- Job: seals the lid of a robotic mower's electronics tub against rain, dust and a garden hose (IP66).
- Tub: a groove 4 mm wide at its mouth, 3.8 mm at its floor and 5 mm deep runs round the rim. Its inner edge is a rectangle of 284 x 540 mm with corner radii of 55 mm at the front and 28 mm at the rear.
- Lid: a tongue 2 mm wide enters the middle of the groove and stops 3 mm above its floor.
- Nineteen screws close the lid, about 85 mm apart on average and 102 mm at most. Its flange is 3 mm plastic, so the seal may ask no more than 50 N of each screw.
- The lid is opened for repairs and must seal again.
- 20,000 a year.

The thin flange decides this seal: it must close softly between screws up to 102 mm apart. Solid rubber would push too hard for that, so I take closed-cell EPDM sponge, which also takes up hardly any water.

The section is 3.3 x 4.2 mm. The tongue leaves 3 mm, so the sponge is squeezed by 1.2 / 4.2 = 29 %. I estimate 20 N for each screw, to be confirmed on a sample. The play of 0.25 to 0.35 mm on each side lets the ring drop into the groove without stretching.

It is foamed in a mould as one closed ring with the groove's own corners. There is no cut joint to leak, and the ring lies in place by itself while the lid comes down.

CAD program (build123d, mm):

```python
"""Lid gasket. Closed-cell EPDM sponge: squeezed by 29 %, it asks about 20 N of each screw.

The front is toward -y; the origin lies on the groove's floor, 5 mm ahead of the ring's middle.
"""

from build123d import *

TUB_W = 284
TUB_L = 540
TUB_Y = 5
TUB_R = (55, 28)
GROOVE_W = 4
GASKET_H = 4.2


def polygon(points, plane=Plane.XY):
    return Face(Wire.make_polygon([plane.from_local_coords(tuple(p)) for p in points]))


def rounded(w, l, r, z=0):
    """A rectangle at height z with round corners; r may be (front, rear)."""
    face = polygon([(-w / 2, -l / 2), (w / 2, -l / 2), (w / 2, l / 2), (-w / 2, l / 2)], Plane.XY.offset(z))
    for side, radius in zip((-1, 1), r if isinstance(r, tuple) else (r, r)):
        if radius:
            face = face.fillet_2d(radius, [v for v in face.vertices() if abs(abs(v.X) - w / 2) < 1e-6 and abs(v.Y - side * l / 2) < 1e-6])
    return face


def tub_plan(more, z):
    return rounded(TUB_W + 2 * more, TUB_L + 2 * more, tuple(r + more for r in TUB_R), z).translate((0, TUB_Y, 0))


def tub_band(inner, outer, z):
    return Face(tub_plan(outer, z).outer_wire(), [tub_plan(inner, z).outer_wire()])


with BuildPart() as gasket:
    extrude(tub_band(0.35, GROOVE_W - 0.35, 0), GASKET_H)

result = gasket.part
```
